Design the arm that turns a toy's output shaft into a leg's step, 40,000 a year, for fitting by hand. Measured from the outer end of the ABS side plate's bearing boss, whose bore is 6.1 mm deep and narrows inward from 6.15 to 6.02 mm, the 3 mm hexagon shaft ends 4.2 mm outside with an M2 thread in it, and a gear hub with a gate scar lies 6.2 mm inside. A steel leg pin, parallel to the shaft at a 6 mm radius, has a knurled and grooved tail of 3.5 mm that must be held over 5 mm, up to 5.2 mm outside; a forced leg brings 0.37 N m and 62 N on the pin, 17 mm outside the boss.

The part is both a lever and a bearing in the plate, so it is moulded in acetal, which runs well on plastic.

A 6 mm journal, 5.6 mm long and tapered like the plate's bore, turns in it with 0.15 mm of play and ends 0.8 mm short of the gear's hub, clear of the scar. The arm's face stops 0.2 mm off the boss. The hexagon socket goes right through, 9.6 mm long and 3.05 mm across flats, so the crank slides on by hand and the torque spreads over the full length. About 1.2 mm of acetal remains outside its rounded corners. The arm ends flush with the shaft, where a screw and washer can hold it.

The acetal is moulded round the pin's tail, which saves a pressing step and fills the knurl and groove. The arm is 4 mm thick, and a boss round the pin adds 1 mm to give the 5 mm grip. A second lobe, with a 3 mm hole at 8 mm, lies opposite.

The part in CadQuery (millimetres):

```python
"""Crank. Two throws; the pin is moulded into the shorter one. Its long hub is the bearing in the side plate.
It slides on the hexagon by hand, up to the plate's boss; the flats drive it, and the screw's washer keeps it on.
z = 0 is the arm's inner face, 0.2 mm outside the boss's outer end, and +z points outward.
The levels (_Y) count from the toy's middle plane, where the boss ends at 20.1."""

import math
import cadquery as cq

DRAFT = 0.6
SLOPE = math.tan(math.radians(DRAFT))
THROW = 6
ROD_D = 3
EDGE_BREAK = 0.3
CRANK_Y, CRANK_T, CRANK_HUB_D, CRANK_LOBE_D, CRANK_WAIST_R = 20.3, 4, 9, 7, 5
SPARE_THROW = 8
JOURNAL_D = 6
JOURNAL_Y = 14.7
PIN_SEAT, PIN_TAIL_D, PIN_GROOVE_D, PIN_GROOVE_W = 5, 3.5, 2.9, 1.2
PIN_BOSS_D = 6.8  # the lobe stands 1 mm proud round the moulded-in pin
HEX_SOCKET, HEX_ROUND = 3.05, 0.15  # gear and crank slide on the 3 mm hexagon bar


def post(at, d, z0, z1):
    """A round post that narrows from z0 to z1."""
    height = abs(z1 - z0)
    return cq.Solid.makeCone(d / 2, d / 2 - height * SLOPE, height, cq.Vector(*at, z0), cq.Vector(0, 0, z1 - z0))


def pin(at, d, z0, z1):
    return cq.Workplane("XY", origin=(*at, z0)).circle(d / 2).extrude(z1 - z0)


def hexagon_socket(z0, z1):
    return (
        cq.Workplane("XY", origin=(0, 0, z0))
        .polygon(6, HEX_SOCKET / math.cos(math.pi / 6))
        .extrude(z1 - z0)
        .edges("|Z")
        .fillet(HEX_ROUND)
    )


def make_pin_tail():
    """The crank is moulded round its tail, which is knurled against turning and grooved against pulling out."""
    groove = (
        cq.Workplane("XY", origin=(0, THROW, PIN_SEAT / 2))
        .circle(PIN_TAIL_D)
        .circle(PIN_GROOVE_D / 2)
        .extrude(PIN_GROOVE_W / 2, both=True)
    )
    return pin((0, THROW), PIN_TAIL_D, 0, PIN_SEAT).cut(groove)


arm = (
    cq.Sketch()
    .circle(CRANK_HUB_D / 2)
    .push([(0, -SPARE_THROW / 2)])
    .rect(CRANK_LOBE_D - 2.5, SPARE_THROW)
    .reset()
    .push([(0, THROW), (0, -SPARE_THROW)])
    .circle(CRANK_LOBE_D / 2)
    .reset()
    .clean()
    .vertices(cq.selectors.BoxSelector((-4, 1, -1), (4, THROW - 1, 1)))
    .fillet(CRANK_WAIST_R)
    .reset()
    .vertices(cq.selectors.BoxSelector((-4, -7, -1), (4, -1, 1)))
    .fillet(0.8)
    .reset()
)

# the arm narrows from its outer face inward
crank = (
    cq.Workplane(cq.Plane((0, 0, CRANK_T), (-1, 0, 0), (0, 0, -1)))
    .placeSketch(arm)
    .extrude(CRANK_T, taper=DRAFT)
)
crank = crank.union(post((0, 0), JOURNAL_D, 0, JOURNAL_Y - CRANK_Y))
crank = crank.faces("<Z").edges().chamfer(EDGE_BREAK)
crank = crank.union(post((0, THROW), PIN_BOSS_D, CRANK_T, PIN_SEAT))
crank = crank.cut(hexagon_socket(JOURNAL_Y - CRANK_Y, CRANK_T))
crank = crank.newObject(crank.faces("<Z").val().innerWires()).edges().chamfer(EDGE_BREAK)
crank = crank.cut(pin((0, -SPARE_THROW), ROD_D, 0, CRANK_T))
crank = crank.cut(make_pin_tail())

result = crank
```
